Design the foot of a robot arm: it joins the first joint's output to a flat mounting plate. Heights are from that plate.

- Plate: four M10 threads on a 160 square; two 8 mm pins standing 8 high, 184 apart on one centre line.
- Output disc above: 120 across, face at 60, twelve M6 × 20 screws on a 108 circle put in from below, one 5 mm dowel 53 from the axis, at the rear, midway between two screws. The turning shoulder starts at 63.
- Rear: an angled socket on an M20 × 1.5 stub, axis at 40. Its plug hangs down 125 from the arm's axis, 37 from the socket's seat.
- One side, square to the rear: a push button with an M20 × 1.5 stub, axis at 38.
- Inside: a module 30 × 60 × 16, plugs and cables, reached from below.
- Emergency stop: 1,280 Nm tilt, 720 Nm twist.
- Coolant splash; 150 a year.

Tilt decides the foot. Two screws, 180 mm from the far edge of a 200 mm square, hold 1,280 Nm with 1,280 / (2 × 0.18) = 3.6 kN each, which suits M10. The foot is 16 mm thick, spot-faced under the washers.

Above it stands a round drum of 86 mm radius, closed at the top by an 11 mm flange with a 94 mm hole for cables. The M6 screws go up through this flange, and a register 2 mm deep centres it on the output disc.

The drum is hollow, 72 mm in radius and open below, so one core forms it and a hand can reach the plugs. A recess 7 mm deep takes a flat cover within the foot's height. At 150 a year sand casting in A356 fits; faces and bores are turned and milled.

One pin has a round hole and the other a slot, so their spacing can't jam. Socket and button each have a flat machined pad, because the drum is round and drafted.

The model, in FreeCAD:

```python
"""Base."""

import math
import FreeCAD as App
import Part
from FreeCAD import Vector

PITCH = {3: 0.5, 20: 1.5}
CLEARANCE = {6: 6.6, 10: 11}
HEAD = {6: 10}
LEAD_IN = 0.4
SLIP = 0.04
DRAFT = 1.5
SLOPE = math.tan(math.radians(DRAFT))
STOCK = 2.5  # on the machined faces of castings

PILOT = 2
SENSOR_D = 120
LINK = (108, 12, 6)  # screw circles are (diameter, count, thread)
LINK_HOLE, LINK_T = 94, 11
DOWEL_D = 5
CLOCKING = 180  # degrees from the x axis to the dowel, which puts it at the rear
FOOT, FOOT_T, FOOT_CORNER, FOOT_BOLTS, FOOT_PINS = 200, 16, 12, 160, 184
BASE_H = 62
BASE_R = 86
BASE_ROOM = 72
BASE_COVER_R = 82
BASE_RECESS = 7
SOCKET_PAD_D = 30
SOCKET_FACE = 88
SOCKET_Z = 40
X, Y, Z = Vector(1, 0, 0), Vector(0, 1, 0), Vector(0, 0, 1)
SOCKET_PAD = Vector(-SOCKET_FACE, 0, SOCKET_Z)


def circle(d, count, start, z):
    angles = [math.radians(start + 360 * k / count) for k in range(count)]
    return [Vector(d / 2 * math.cos(a), d / 2 * math.sin(a), z) for a in angles]


def corners(dx, dy, z):
    return [Vector(x, y, z) for x, y in ((dx / 2, dy / 2), (-dx / 2, dy / 2), (-dx / 2, -dy / 2), (dx / 2, -dy / 2))]


def drill(work, spots, way, d, depth, how="drill", blind=False, counterbore=None, relief=1):
    """Cuts a pattern of like holes; way points into the work."""
    for spot in spots:
        work = work.cut(Part.makeCylinder(d / 2, depth, spot, way))
        if how == "tap" and blind:
            work = work.cut(Part.makeCylinder((d - PITCH[d]) / 2, depth + 2 * PITCH[d], spot, way))
        if how == "ream" and blind:
            work = work.cut(Part.makeCylinder(d / 2 - 0.1, depth + relief, spot, way))
        if counterbore:
            work = work.cut(Part.makeCylinder(counterbore[0] / 2, counterbore[1], spot, way))
    return work


def rounded_rectangle(dx, dy, r, centre):
    x, y = dx / 2, dy / 2
    k = r * (1 - math.sqrt(0.5))
    p = lambda a, b: centre + Vector(a, b, 0)
    return Part.Wire([
        Part.LineSegment(p(r - x, -y), p(x - r, -y)).toShape(),
        Part.Arc(p(x - r, -y), p(x - k, k - y), p(x, r - y)).toShape(),
        Part.LineSegment(p(x, r - y), p(x, y - r)).toShape(),
        Part.Arc(p(x, y - r), p(x - k, y - k), p(x - r, y)).toShape(),
        Part.LineSegment(p(x - r, y), p(r - x, y)).toShape(),
        Part.Arc(p(r - x, y), p(k - x, y - k), p(-x, y - r)).toShape(),
        Part.LineSegment(p(-x, y - r), p(-x, r - y)).toShape(),
        Part.Arc(p(-x, r - y), p(k - x, k - y), p(r - x, -y)).toShape(),
    ])


def drafted_block(dx, dy, r, height, centre):
    """A block with rounded corners that narrows upwards by the draft."""
    inset = height * SLOPE
    bottom = rounded_rectangle(dx, dy, r, centre)
    top = rounded_rectangle(dx - 2 * inset, dy - 2 * inset, r - inset, centre + Z * height)
    return Part.makeLoft([bottom, top], True, True)


def base_skin():
    skin = drafted_block(FOOT, FOOT, FOOT_CORNER, FOOT_T, Vector(0, 0, 0))
    skin = skin.makeFillet(2, [e for e in skin.Edges if e.CenterOfMass.z > FOOT_T - 0.01])
    skin = skin.fuse(Part.makeCone(BASE_R, BASE_R - BASE_H * SLOPE, BASE_H)).removeSplitter()
    joint = [e for e in skin.Edges if isinstance(e.Curve, Part.Circle)
             and e.Curve.Radius > BASE_R / 2 and abs(e.CenterOfMass.z - FOOT_T) < 0.01]
    skin = skin.makeFillet(6, joint)
    boss = drafted_block(20, 40, 5, SOCKET_Z + 6, Vector(10 - SOCKET_FACE - STOCK, 0, FOOT_T - 2))
    return skin.fuse(boss).removeSplitter()


def base_room():
    top = BASE_H - PILOT - LINK_T - STOCK
    room = Part.makeCone(BASE_ROOM, BASE_ROOM - 2.5, top + 5, Vector(0, 0, -5))
    return room.makeFillet(5, [e for e in room.Edges if e.CenterOfMass.z > top - 0.01])


def cut_hub(work):
    """A link's flange for an output: pilot, centre hole, screw circle, the dowel hole that gives the axis its zero, and the face for the heads"""
    hub = BASE_H - PILOT
    spot_face = LINK[0] + HEAD[LINK[2]] + 3
    work = work.cut(Part.makeCylinder(spot_face / 2, STOCK + 1, Vector(0, 0, hub - LINK_T - STOCK - 1)))
    work = work.cut(Part.makeCylinder(LINK_HOLE / 2, LINK_T, Vector(0, 0, hub - LINK_T)))
    work = work.cut(Part.makeCylinder(SENSOR_D / 2, PILOT, Vector(0, 0, hub)))
    work = work.cut(Part.makeCone(SENSOR_D / 2, SENSOR_D / 2 + LEAD_IN, LEAD_IN, Vector(0, 0, BASE_H - LEAD_IN)))
    work = drill(work, circle(LINK[0], LINK[1], 180 / LINK[1], hub), -Z, CLEARANCE[LINK[2]], LINK_T)
    return drill(work, circle(LINK[0] - 2, 1, CLOCKING, hub), -Z, DOWEL_D + SLIP, LINK_T, "ream")


FOOT_PIN_D, FOOT_PIN_DEPTH, FOOT_SLOT = 8.05, 9, 2  # a hole for one pin, a slot for the other
RELEASE_PAD = Vector(0, BASE_R - 4, SOCKET_Z - 2)

base = base_skin().cut(base_room())
base = base.cut(Part.makeCylinder(BASE_COVER_R + 0.5, BASE_RECESS))
for pad, out in ((SOCKET_PAD, -X), (RELEASE_PAD, Y)):
    base = base.cut(Part.makeCylinder(SOCKET_PAD_D / 2, 5, pad, out))
base = cut_hub(base)
base = drill(base, corners(FOOT_BOLTS, FOOT_BOLTS, FOOT_T), -Z, CLEARANCE[10], FOOT_T, counterbore=(22, 1.6))
base = drill(base, [Vector(0, -FOOT_PINS / 2, 0)], Z, FOOT_PIN_D, FOOT_PIN_DEPTH, "ream", blind=True)
base = drill(base, circle(BASE_ROOM + BASE_COVER_R, 4, 45, BASE_RECESS), Z, 3, 8, "tap", blind=True)
base = drill(base, [SOCKET_PAD], X, 20, 23, "tap", blind=True)
base = drill(base, [RELEASE_PAD], -Y, 20, 16.5, "tap", blind=True)

r, y0, y1 = FOOT_PIN_D / 2, FOOT_PINS / 2 - FOOT_SLOT / 2, FOOT_PINS / 2 + FOOT_SLOT / 2
slot = Part.Wire([
    Part.LineSegment(Vector(r, y0, 0), Vector(r, y1, 0)).toShape(),
    Part.Arc(Vector(r, y1, 0), Vector(0, y1 + r, 0), Vector(-r, y1, 0)).toShape(),
    Part.LineSegment(Vector(-r, y1, 0), Vector(-r, y0, 0)).toShape(),
    Part.Arc(Vector(-r, y0, 0), Vector(0, y0 - r, 0), Vector(r, y0, 0)).toShape(),
])
base = base.cut(Part.Face(slot).extrude(Z * FOOT_PIN_DEPTH))

result = base.removeSplitter()
Part.show(result)
```
